One loose hand tool goes with each solar combiner box, 4,000 a year. It does two jobs on the box's plug connectors.

First, it turns their plastic panel nuts: 16 across flats over the lower 12, 20 high in all, with a wire coming out of the middle. Each sits on a 12 mm stem that stands as high. The nuts stand 35 apart in a row, and the rows are 30 apart.

Second, it frees a mated plug. Each plug is held by two sprung hooks on opposite sides, 16 over their tips, caught by 0.7 each. Both must be pressed in together, by a push across the plug, through a gap 5.5 high in its sides. The front row can be reached with the tool held straight. In the rear row the front plugs are in the way, so the tool has to work while held crosswise.

It is used near live parts, so it must not conduct. Hand force only. It lies in sun and frost on building sites.

A tool that must not conduct, yet has thin prongs, suits glass-filled nylon: PA6-GF30 in a UV-stabilised grade, moulded flat and parted on its middle plane. The plain grade turns brittle in the sun.

The jaw is a slotted socket, 16.3 mm across flats. It goes over the nut from above, while the wire passes through a 9 mm mouth. Its head is 26 mm across. It reaches 22 mm below the handle, which so passes over the nuts and stems, 20 mm high, and over the case's 19 mm high front frame. A flat jaw would leave the 27 mm wide handle among them. Taking off the nuts beside it is not enough, for their connectors' stems still stand in its way, and even with those connectors out, the case's back and front frame would leave it under 40 degrees of swing.

The neighbours' wires, about 4 mm thick, rise from the stems and cannot lie flat in the 2 mm under the handle. So an 8 mm wide neck swings between them, and only pushes them aside higher up. In the rear row one wire stands 30 mm straight ahead and the next 46 mm off, at 49 degrees. Between them the neck is free from 12 to 42 degrees, where the full 27 mm would find no gap. That is 30 degrees of swing. A hexagon needs 60 before it can be gripped afresh, so the socket has twelve points and needs 30. A turn of 2 Nm, ample for a plastic M12 nut, bends the neck with about 42 MPa, under half of what damp PA6-GF30 bears.

The socket stands on the same face as the upright prongs. On the other face the tool would need 40 mm behind the rear plugs, where the wall leaves under 25. The upright prongs therefore point down while a nut is turned, and the jaw sits just over 100 mm from them, which keeps them outside the front frame.

To go over a stem the tool needs 47 mm above the case's floor. The rear nut beside the negative block has only 44 mm at one side, and there the tool goes on leaning by about 10 degrees.

Each pair of prongs starts 16.9 mm apart at the tips, wide enough to take in both hooks. A 19 degree ramp narrows this to about 14 mm, which presses each hook in by nearly 1 mm, more than its 0.7 mm catch. One pair points along the handle. The other stands upright, 13 mm above its face, for the rear row.

The body is 5 mm thick at the rims with a 2.6 mm web between, which keeps the walls even in the mould. The socket's wall is 3 to 4 mm.

The model, in build123d:

```python
"""Spanner. The jaw fits the connectors' nuts; the prongs release their latches, the upright pair in the rear row."""

from math import radians, tan
from build123d import *

PV_NUT = 16
SPANNER_W, SPANNER_T, SPANNER_WEB, PRONG_L, PRONG_W, PRONG_PITCH = 27, 5, 2.6, 10.5, 3, 17
PRONG_H, PRONG_RAMP, PRONG_ANGLE = 13, 4, 20
JAW_R, JAW_Y, SOCKET_Y, BOSS_Y = 13, 120, 48.5, 18.5
JAW_DEPTH, NECK_W, NECK_Y = 22, 8, 68  # the neck passes over the connectors' stems and between their wires
CUT = Mode.SUBTRACT


def outline(*corners):
    with BuildSketch() as shape:
        with BuildLine():
            Polyline(*corners, close=True)
        make_face()
    return shape.sketch


def prongs(length):
    """A pair whose inner faces ramp a connector's two hooks 1 inward."""
    inner, outer = (PRONG_PITCH - PRONG_W) / 2, (PRONG_PITCH + PRONG_W) / 2
    mouth = inner + PRONG_RAMP * tan(radians(PRONG_ANGLE))
    with BuildSketch() as pair:
        add(outline((inner, 0), (outer, 0), (outer - 0.3, length), (mouth, length), (inner + 0.1, length - PRONG_RAMP)))
        fillet(pair.vertices().group_by(Axis.Y)[-1], 0.6)
        mirror(about=Plane.YZ)
    return pair.sketch


with BuildSketch() as blank:
    with Locations((0, PRONG_L)):
        Rectangle(SPANNER_W, NECK_Y - PRONG_L, align=(Align.CENTER, Align.MIN))
    with Locations((0, JAW_Y)):
        Rectangle(NECK_W, JAW_Y - SOCKET_Y, align=(Align.CENTER, Align.MAX))
        Circle(JAW_R)
    corners = blank.vertices().group_by(Axis.Y)
    fillet(corners[1] + corners[2], 4)
with BuildSketch() as opening:
    with Locations((0, SOCKET_Y)):
        Circle(8.75)
        Rectangle(11, SPANNER_W, mode=Mode.INTERSECT)
        Circle(7.25)
field = offset(blank.sketch, -1.6) - [offset(opening.sketch, 2.5), Pos(0, JAW_Y) * Circle(JAW_R)]
with BuildPart() as spanner:
    extrude(blank.sketch, amount=SPANNER_T / 2, taper=1)
    extrude(opening.sketch, amount=SPANNER_T / 2, mode=CUT)
    with BuildSketch(Plane.XY.offset(SPANNER_WEB / 2)):
        add(field)
        with Locations((0, BOSS_Y)):
            Circle(4.5, mode=CUT)
            Circle(2)
    extrude(amount=SPANNER_T, mode=CUT)
    with BuildSketch():
        with Locations((0, BOSS_Y)):
            add(prongs(BOSS_Y), rotation=180)
    extrude(amount=SPANNER_T / 2)
    mirror(about=Plane.XY)
    with Locations((0, JAW_Y, 0)):  # the jaw's socket, on the upright prongs' side
        Cone(JAW_R - 0.4, JAW_R - 0.8, SPANNER_T / 2 + JAW_DEPTH, align=(Align.CENTER, Align.CENTER, Align.MIN))
    for turn in 0, 30:  # two hexagons make twelve points; their draft leaves 16.3 across flats at the open end
        with BuildSketch(Plane.XY.offset(-SPANNER_T / 2)):
            with Locations((0, JAW_Y)):
                RegularPolygon(PV_NUT / 2 + 0.27, 6, major_radius=False, rotation=turn)
        extrude(amount=2 * JAW_DEPTH, taper=0.25, mode=CUT)
    with BuildSketch(Plane.XY.offset(-SPANNER_T / 2)):  # mouth for the wire
        with Locations((0, JAW_Y)):
            Rectangle(9.2, SPANNER_W, align=(Align.CENTER, Align.MIN))
    extrude(amount=2 * JAW_DEPTH, taper=0.25, mode=CUT)
    with BuildSketch(Plane.XZ.offset(-BOSS_Y)):
        add(prongs(SPANNER_T / 2 + PRONG_H))
    upright = extrude(amount=SPANNER_T, both=True, mode=Mode.PRIVATE)
    with BuildSketch(Pos(0, BOSS_Y)):
        Rectangle(SPANNER_W, SPANNER_T)
    add(upright & extrude(amount=2 * PRONG_H, taper=1, mode=Mode.PRIVATE))

result = spanner.part
```
